- Outer half of a toy robot's left thigh, which swings ±7° at the hip.
- Datum: hip axis on the seam; x rearward, y up, z outward.
- Inner half at z = 0: x −19 to 22.5 at y = −15, about −16 to 9 at y = −49, top at y = 14, foot at y = −59. Screws 2.2 × 8 arrive from it at (−10, −37) and (−2, −15), through cups 4.6 wide and 1.2 deep.
- Hip journal: 11.9 mm, tapering slightly, ends at z = 7.
- Link in the thigh's rear: 6 mm wide, centred on the seam, hung at (15, −4). Below y = −26 it bends back to x = 22, and it ends behind the knee at (15, −53). It must not slip outward off its pin.
- Knee at (0, −49): the lower leg's post, 4.4 mm at the seam and 4.7 at z = 14; the lower leg's shell begins at z = 14.3.
- Two trim pads seat outside, with 2.4 mm pegs at (7.5, 5.5) and (0, −1.5).
- A pair of wires passes from hip to knee.
- Load: 175 N along the thigh, from knee to hip.
- 100,000 a year.

At 175 N the bearings decide this piece; the outer form is free. It is an ABS half shell with a 1.8 mm wall, which carries the bearings as plain bores.

At the hip a round boss, 15.6 mm at its mouth, stands in from the wall. Its socket follows the journal's taper with 0.15 mm of play a side. At the knee the thigh narrows to a flat at z = 14, just inside the lower leg. A 5.0 mm hole there turns on the post, and the pressure is 175 / (4.7 × 1.8) = 21 MPa. ABS yields at about 40 MPa, so the bore holds this load with a factor of 1.9.

A rib at the link's upper end reaches to z = 3.3. It leaves the 6 mm link free to swing but keeps it on its pin. The rear edge is cut away where the link runs, and a notch below the knee lets the wires out.

Two 4.4 mm posts take the screws, so no screw shows outside. Their spigots enter the inner half's cups. Two 2.5 mm holes take the pads' pegs.

The model, in build123d:

```python
"""Thigh outer left."""

import math
from bisect import bisect
from functools import cache
from itertools import accumulate, combinations
from build123d import *

WALL = 1.8
DRAFT = 1.5  # outer faces
RIB, RIB_DRAFT = 1.1, 0.7
FIT = 0.1  # a side, between mouldings that locate each other
PLAY = 0.15  # a side, in running fits
FLATTEST = 5  # armour facets meet at this angle or more
TALL = 60  # clears the deepest shell
POST_D, PILOT_D, PILOT_DEPTH, CLEAR_D, WELL_D, SPIGOT, SEAT = 4.4, 1.7, 7.3, 2.4, 4.8, 1.2, 2.7
HIP_HEIGHT = 150
KNEE_HEIGHT = 101
THIGH = HIP_HEIGHT - KNEE_HEIGHT


def sin(degrees):
    return math.sin(math.radians(degrees))


def cos(degrees):
    return math.cos(math.radians(degrees))


def tan(degrees):
    return math.tan(math.radians(degrees))


def dot(a, b):
    return a[0] * b[0] + a[1] * b[1] + a[2] * b[2]


def cross(a, b):
    return a[1] * b[2] - a[2] * b[1], a[2] * b[0] - a[0] * b[2], a[0] * b[1] - a[1] * b[0]


def minus(a, b):
    return tuple(p - q for p, q in zip(a, b))


def oblong(x0, x1, y0, y1):
    return [(x0, y0), (x1, y0), (x1, y1), (x0, y1)]


def beside(path, by, closed):
    """The line that runs by to the right of path, with mitred corners."""
    count, line = len(path), []
    for k, p in enumerate(path):
        legs = [(path[j % count], path[(j + 1) % count]) for j in (k - 1, k) if closed or 0 <= j < count - 1]
        normals = [((b[1] - a[1]) / math.dist(a, b), (a[0] - b[0]) / math.dist(a, b)) for a, b in legs]
        (ux, uy), (vx, vy) = normals[0], normals[-1]
        reach = by / (1 + ux * vx + uy * vy)
        line.append((p[0] + (ux + vx) * reach, p[1] + (uy + vy) * reach))
    return line


def grown(outline, by):
    area = sum(a[0] * b[1] - a[1] * b[0] for a, b in zip(outline, outline[1:] + outline[:1]))
    return beside(outline if area > 0 else outline[::-1], by, True)


def stroke(path, width):
    """The outline of a rib or panel line along path."""
    return beside(path, width / 2, False) + beside(path, -width / 2, False)[::-1]


def solid_of(polygons):
    solid = Solid(Shell([Face(Wire.make_polygon(p)) for p in polygons]))
    return solid.fix()


def pad(outline, start, end, draft=0.0):
    """The outline extruded from Z = start to Z = end; draft narrows it on the way, and a negative one widens it."""
    near = [(*p, start) for p in grown(outline, 0)]
    far = [(*p, end) for p in grown(outline, -abs(end - start) * tan(draft))]
    return solid_of([near, far, *([near[k - 1], near[k], far[k], far[k - 1]] for k in range(len(near)))])


def turned(profile, at=(0, 0)):
    """The profile (radius, Z) revolved about the upright through at."""
    return Pos(*at) * Solid.revolve(Face(Wire.make_polygon([(r, 0, z) for r, z in profile])), 360, Axis.Z)


def peg(at, d, start, end, draft=0.0):
    """A round pin of diameter d at Z = start, drafted like a pad."""
    return turned([(0, start), (d / 2, start), (d / 2 - abs(end - start) * tan(draft), end), (0, end)], at)


def facet_planes(corners, draft):
    """The planes of the armour that is stretched over these corners, with a drafted skirt down to the seam."""
    found, lean = [], sin(draft)
    for a, b, c in combinations(corners, 3):
        n = cross(minus(b, a), minus(c, a))
        if (size := math.hypot(*n)) > 1 and abs(n[2]) > lean * size:
            found.append((size, tuple(v / math.copysign(size, n[2]) for v in n), a))
    for a, b in combinations(corners, 2):
        dx, dy, dz = minus(b, a)
        if (run := math.hypot(dx, dy)) > abs(dz) / 4:
            for way in (1, -1):
                angle = math.atan2(dy, dx) + way * math.acos(-tan(draft) * dz / run)
                found.append((run * 10, (cos(draft) * math.cos(angle), cos(draft) * math.sin(angle), lean), a))
    outer = [(size, n) for size, n, a in found if all(dot(n, p) < dot(n, a) + 1e-6 for p in corners)]
    even, normals = all((-x, y, z) in corners for x, y, z in corners), []
    for size, n in sorted(outer, reverse=True):
        if even and abs(n[0]) < sin(FLATTEST / 2):
            n = (0, n[1] / math.hypot(*n[1:]), n[2] / math.hypot(*n[1:]))
        if all(dot(n, m) < cos(FLATTEST) for m in normals):
            normals += [n, (-n[0], *n[1:])] if even and n[0] else [n]
    return [(n, max(dot(n, p) for p in corners)) for n in normals]


def faceted(corners, wall=0.0, blend=0.0, draft=DRAFT):
    """A faceted body over the corners (X, Y, Z), its edges rounded by blend. With wall: the room inside it."""
    blend = max(blend - wall, 0)
    planes = [(n, d - wall - blend) for n, d in facet_planes(corners, draft)] + [((0, 0, -1), 1 if wall or blend else 0)]
    polygons = []
    for n, d in planes:
        sheet = Plane(Vector(n) * d, z_dir=n)
        polygon = [tuple(sheet.from_local_coords(p)) for p in oblong(-400, 400, -400, 400)]
        for m, e in planes:
            if m is not n:
                gaps, kept = [dot(m, p) - e for p in polygon], []
                for k, p in enumerate(polygon):
                    if gaps[k - 1] * gaps[k] < 0:
                        kept.append(tuple(u + (v - u) * gaps[k - 1] / (gaps[k - 1] - gaps[k]) for u, v in zip(polygon[k - 1], p)))
                    if gaps[k] <= 0:
                        kept.append(p)
                polygon = [p for k, p in enumerate(kept) if math.dist(p, kept[k - 1]) > 1e-6]
        if len(polygon) > 2:
            polygons.append(polygon)
    solid = solid_of(polygons)
    return solid.offset_3d(None, blend).intersect(pad(oblong(-300, 300, -300, 300), -1 if wall else 0, 100)).solids()[0] if blend else solid


def arch(y, x0, x1, high, full, foot, slope):
    """The section at Y = y: x0 to x1 wide on the seam. full: 2 is an ellipse, 6 nearly square."""
    half, rise = (x1 - x0) / 2, high - foot
    lean = min(slope * rise, 0.6 * half)
    turns = [(k * math.pi / 400, math.sin(k * math.pi / 400) ** (2 / full) if 0 < k < 400 else 0) for k in range(401)]
    fine = [
        (x0 + half + (half - lean * r) * math.copysign(abs(math.cos(t)) ** (2 / full), math.cos(t)), y, foot + rise * r) for t, r in turns
    ]
    run = [0, *accumulate(math.dist(a, b) for a, b in zip(fine, fine[1:]))]
    spots = [(bisect(run, s := run[-1] * k / 12) - 1, s) for k in range(1, 12)]
    points = [
        fine[0], *(tuple(u + (v - u) * (s - run[i]) / (run[i + 1] - run[i]) for u, v in zip(fine[i], fine[i + 1])) for i, s in spots),
        fine[-1],
    ]
    ways = [Vector(-lean, 0, way * rise).normalized() * (run[-1] / 12) for way in (1, -1)]
    curve = Edge.make_spline([Vector(p) for p in points], ways, parameters=list(range(13)), scale=False)
    return Wire([curve, Edge.make_line(fine[-1], fine[0])])


def swelling(rows, wall=0.0, crown=0, sections=12):
    """A smooth body lofted through rows (Y, X from, X to, height, fullness), its last crown millimetres domed. With wall: the room inside it."""
    if wall:
        near = [(rows[max(k - 1, 0)], rows[min(k + 1, len(rows) - 1)]) for k in range(len(rows))]
        rows = [
            (r[0], *(r[i] + way * wall * math.hypot(1, (b[i] - a[i]) / (b[0] - a[0])) for i, way in ((1, 1), (2, -1), (3, -1))), r[4])
            for r, (a, b) in zip(rows, near)
        ]
        rows = [(rows[0][0] + wall, *rows[0][1:]), *rows[1:-1], (rows[-1][0] - wall, *rows[-1][1:])]
    if crown:
        y, x0, x1, high, full = rows[-1]
        shares = (1, 0.99, 0.97, 0.93, 0.87, 0.8, 0.7, 0.6, 0.5, 0.4, 0.3, 0.2, 0.1)
        rows = rows[:-1] + [
            (y - (crown - wall) * (1 - math.sqrt(1 - f * f)), (x0 + x1 - (x1 - x0) * f) / 2, (x0 + x1 + (x1 - x0) * f) / 2, high * f, full)
            for f in shares
        ]
    steps = [math.hypot(b[0] - a[0], max(abs(v - u) for u, v in zip(a[1:4], b[1:4]))) for a, b in zip(rows, rows[1:])]
    rates = [[(v - u) / h for u, v in zip(a, b)] for a, b, h in zip(rows, rows[1:], steps)]
    slopes = [rates[0], *([2 * p * q / (p + q) if p * q > 0 else 0 for p, q in zip(a, b)] for a, b in zip(rates, rates[1:])), rates[-1]]
    count, even = 18 if crown else sections, []
    for i in range(count):
        s, k = i * sum(steps) / (count - 1), 0
        while k < len(steps) - 1 and s > steps[k]:
            s, k = s - steps[k], k + 1
        t, h = s / steps[k], steps[k]
        even.append(
            [
                (1 + 2 * t) * (1 - t) ** 2 * a + t * (1 - t) ** 2 * h * p + t * t * (3 - 2 * t) * b + t * t * (t - 1) * h * q
                for a, b, p, q in zip(rows[k], rows[k + 1], slopes[k], slopes[k + 1])
            ]
        )
    near = [(even[max(k - 1, 0)], even[min(k + 1, count - 1)]) for k in range(count)]
    steep = [min(math.hypot(1, max(abs(b[1] - a[1]), abs(b[2] - a[2])) / (b[0] - a[0])), 4) for a, b in near]
    return Solid.make_loft([arch(*r, -1 if wall else 0, tan(DRAFT) * s) for r, s in zip(even, steep)])


def within(body, outline, wall=0.0, draft=DRAFT):
    """The part of a body inside a drafted outline."""
    return body.intersect(pad(grown(outline, -wall), -1 if wall else 0, TALL, draft)).solids()[0]


def cut(*tools):
    add(list(tools), mode=Mode.SUBTRACT)


def column(shape, start=-5):
    """An outline, or a circle (X, Y, diameter), extruded through a half shell."""
    return pad(shape, start, TALL) if isinstance(shape, list) else peg(shape[:2], shape[2], start, TALL)


def engrave(surface, depth, *shapes):
    """Sinks panels and lines into the surface."""
    cut(*(max(column(shape).cut(Pos(Z=-depth) * surface).solids(), key=lambda s: s.bounding_box().max.Z) for shape in shapes))


def hollow(room, *standing):
    """Hollows a shell, and leaves its bosses and ribs standing in the room."""
    bodies = room if isinstance(room, list) else [room]
    cut(*(Part() + bodies - list(standing) if standing else Part() + bodies).solids())


def rib(path, foot=0.0, thick=RIB):
    return pad(stroke(path, thick), foot, TALL, -RIB_DRAFT)


def notch(outline, depth):
    """An opening in the rim, or a pocket, that the core forms."""
    return pad(grown(outline, 3 * tan(RIB_DRAFT)), -3, depth, RIB_DRAFT)


def posts(points, foot=0.0):
    return [peg(p, POST_D, foot, TALL, -RIB_DRAFT) for p in points]


def pilot_holes(points, foot=0.0, depth=PILOT_DEPTH):
    cut(
        *(
            turned(
                [
                    (0, foot - 1), (PILOT_D / 2 + 0.3, foot - 1), (PILOT_D / 2 + 0.3, foot), (PILOT_D / 2 + 0.03, foot + 0.3),
                    (PILOT_D / 2 + 0.03 - depth * tan(RIB_DRAFT), foot + depth), (0, foot + depth),
                ],
                p,
            )
            for p in points
        )
    )


def spigots(points):
    """The tips of the screw posts, which locate the other half, and their pilot holes."""
    add([turned([(0, -SPIGOT), (POST_D / 2 - 0.3, -SPIGOT), (POST_D / 2, 0.3 - SPIGOT), (POST_D / 2, 0), (0, 0)], p) for p in points])
    pilot_holes(points, -SPIGOT)


def wells(points):
    return [peg(p, WELL_D, SEAT, TALL + 1, -RIB_DRAFT) for p in points]


def well_bosses(points):
    return [peg(p, WELL_D + 2 * RIB, 0, TALL, -RIB_DRAFT) for p in points]


def screw_seats(points):
    """Under each well: the cup for the other half's spigot and the screw's clearance hole."""
    cup = POST_D / 2 + FIT
    cut(
        *(
            turned(
                [
                    (0, -1), (cup + 0.3, -1), (cup + 0.3, 0), (cup, 0.3), (cup, SPIGOT), (CLEAR_D / 2, SPIGOT), (CLEAR_D / 2, SEAT),
                    (0, SEAT),
                ],
                p,
            )
            for p in points
        )
    )


def fastened(points, threaded):
    """Finishes a half's screw bosses: the half with the posts takes the thread, the other the heads."""
    (spigots if threaded else screw_seats)(points)


def bosses(points, threaded):
    return posts(points) if threaded else well_bosses(points)


TRIM_PEG = 2.4
THIGH_ROWS = {
    True: [
        (-49, -14.5, 13, 15, 3), (-38, -17, 18, 16.5, 3), (-25, -19, 22, 17.8, 2.8), (-15, -19, 22.5, 17.6, 2.7), (14, -19, 22.5, 16, 2.6),
    ],
    False: [(-49, -14.5, 13, 18.5, 3.5), (-38, -17, 18, 21, 3.5), (-25, -19, 22, 24, 3.5), (-15, -19, 22.5, 24, 3.5), (14, -19, 22.5, 25, 3.5)],
}
THIGH_CROWN, THIGH_END, REAR_GROOVES = 20, -44, (-14, -19, -24)
HIP_FACE = [(-17, 14.4), (-27, 23)]  # Y, Z: the inner half's flat beside the pelvis, and the slope below it
KNEE_DEPTH = {True: 14, False: 16.5}
PAD_PEGS = [(7.5, 5.5), (0, -1.5)]
KNEE_BARREL = [
    (-15.5, -40, 6, 7), (-15.5, -51, 6, 7), (-9, -40, 14, 16.5), (-9, -53, 14, 16.5), (-10.5, -57.5, 6, 7), (-4, -58.5, 14, 16.5),
    (5, -58, 14, 16.5), (8.5, -53, 14, 16.5), (8.5, -40, 14, 16.5),
]
KNEE_ROLL = {
    True: [(-50, -15.3, 8, 12, 3.2), (-44, -17.7, 8, 15, 3.2), (-39, -19.3, 8, 17.3, 3.2), (-37, -18.7, 8, 16.8, 3.2), (-34.5, -15.5, 8, 14, 3.2)],
    False: [(-50, -15.3, 8, 14.5, 3.4), (-44, -17.7, 8, 18.5, 3.4), (-39, -19.3, 8, 21.5, 3.4), (-37, -18.7, 8, 21, 3.4), (-34.5, -15.5, 8, 18, 3.4)],
}
ROLL_END = -48.5  # it tucks in behind the plate on the front of the lower leg's knee
KNEE_DISC = 17
THIGH_SCREWS = [(-10, -37), (-2, -15)]
LINK_AT = (15, -4)
LINK_WIDE = 6
PEG_ROOM = [(7.2, -10), (30, -10), (30, 20), (10.5, 20), (10.5, 4), (8.3, 1.5)]  # the inner half of the thigh swings round the torso's peg, which carries the link's pin
HIP_JOURNAL = 12
HIP_DRAFT = 0.6
HIP_BOSS = 4.1
HIP_SOCKET = 2.6
HIP_WALL = 1.8
CRANK = 10
CRANK_D = 4.2
CRANK_END = 27


def half(corners, outer):
    return [(x, y, out if outer else inner) for x, y, out, inner in corners]


def cross_groove(surface, start, end, y):
    """A groove that runs across the seam at Y = y, in the part of a leg that lies between X = start and end."""
    sunk = Pos(math.copysign(0.7, start - end), 0, -0.3) * surface
    return max(pad(oblong(start, end, y, y + 1.2), -1, 26, -RIB_DRAFT).cut(sunk).solids(), key=lambda s: s.volume)


def journal_radius(z):
    """Of the hip's journal, at z outward from the leg's seam."""
    return HIP_JOURNAL / 2 - (z + HIP_BOSS) * tan(HIP_DRAFT)


def thigh_body(outer, wall=0.0):
    body = within(swelling(THIGH_ROWS[outer], wall, THIGH_CROWN), oblong(-40, 40, THIGH_END, 30), wall)
    if outer:
        return body
    (y0, z0), (y1, z1) = HIP_FACE
    step = beside([(30, z0), (y0, z0), (2 * y1 - y0, 2 * z1 - z0)], -wall, False)
    return body.cut(Plane.YZ * pad(step + [(30, 50)], -40, 40)).solids()[0]


def knee_roll(outer, wall=0.0):
    return within(swelling(KNEE_ROLL[outer], wall), oblong(-30, 0, ROLL_END, -30), wall)


@cache
def thigh_skin(outer):
    with BuildPart() as skin:
        body, depth = thigh_body(outer), KNEE_DEPTH[outer]
        add(body)
        if outer:
            engrave(body, 0.6, (3, -13, 4), (-4, -19, 4), (-10, -25, 4), stroke([(13, -11), (13, -23), (2, -34), (-10, -34)], 1))
        else:
            engrave(body, 0.6, (-7, -25, 4), (0, -29, 4))
        add(knee_roll(outer))
        cut(peg((0, -THIGH), KNEE_DISC + 1.2, depth, TALL, -DRAFT))
        add(faceted(half(KNEE_BARREL, outer)))
        cut(*(cross_groove(body, 14.5, 30, y) for y in REAR_GROOVES))
        if not outer:
            add(
                turned(
                    [
                        (0, 13), (CRANK_D / 2 + 0.12, 13), (CRANK_D / 2 - 0.04, CRANK_END - 0.5), (CRANK_D / 2 - 0.5, CRANK_END),
                        (0, CRANK_END),
                    ],
                    (-CRANK, 0),
                )
            )
            flat, mouth = HIP_FACE[0][1], journal_radius(-HIP_FACE[0][1]) + PLAY
            bearing = [(0, 0), (journal_radius(0) + PLAY, 0), (mouth, flat - 0.6), (mouth + 1, flat + 0.4), (0, flat + 0.4)]
            cut(*wells(THIGH_SCREWS), turned(bearing))
    return skin.part


def thigh(outer):
    with BuildPart() as shell:
        add(thigh_skin(outer))
        depth = KNEE_DEPTH[outer]
        standing = [peg((0, -THIGH), KNEE_DISC + 4, depth - WALL, TALL, -DRAFT)]
        standing += [peg((0, 0), HIP_JOURNAL + 2 * HIP_WALL, HIP_SOCKET if outer else HIP_BOSS + FIT, TALL, -RIB_DRAFT)]
        standing += [rib([(HIP_JOURNAL / 2, LINK_AT[1]), (30, LINK_AT[1])], LINK_WIDE / 2 + 0.3)] * outer  # keeps the link on its pin
        room = [thigh_body(outer, WALL), faceted(half(KNEE_BARREL, outer), WALL), knee_roll(outer, WALL)]
        hollow(room, *bosses(THIGH_SCREWS, outer), *standing)
        cut(column((0, -THIGH, (POST_D if outer else WELL_D + 2 * RIB) + 2 * depth * tan(RIB_DRAFT) + 2 * PLAY), 5))
        cut(notch(oblong(10, 30, -50, -25.5), LINK_WIDE / 2 + 0.4), notch(oblong(-9.5, -3, -63, -55), 3))
        if outer:
            cut(notch(oblong(10.5, 30, -10, 20), LINK_WIDE / 2 + 0.2), *(column((*p, TRIM_PEG + 0.1), 5) for p in PAD_PEGS))
            mouth = journal_radius(HIP_SOCKET) + PLAY
            lead_in = [(0, HIP_SOCKET - 0.5), (mouth + 1, HIP_SOCKET - 0.5), (mouth, HIP_SOCKET + 0.5)]
            socket = turned(lead_in + [(journal_radius(20) + PLAY, 20), (0, 20)])
            cut(socket.intersect(thigh_body(True, WALL)).solids()[0])
        else:
            cut(notch(PEG_ROOM, 25))
        fastened(THIGH_SCREWS, outer)
    return shell.part


@cache
def make_thigh_outer_left():
    return thigh(True)


result = make_thigh_outer_left()
```
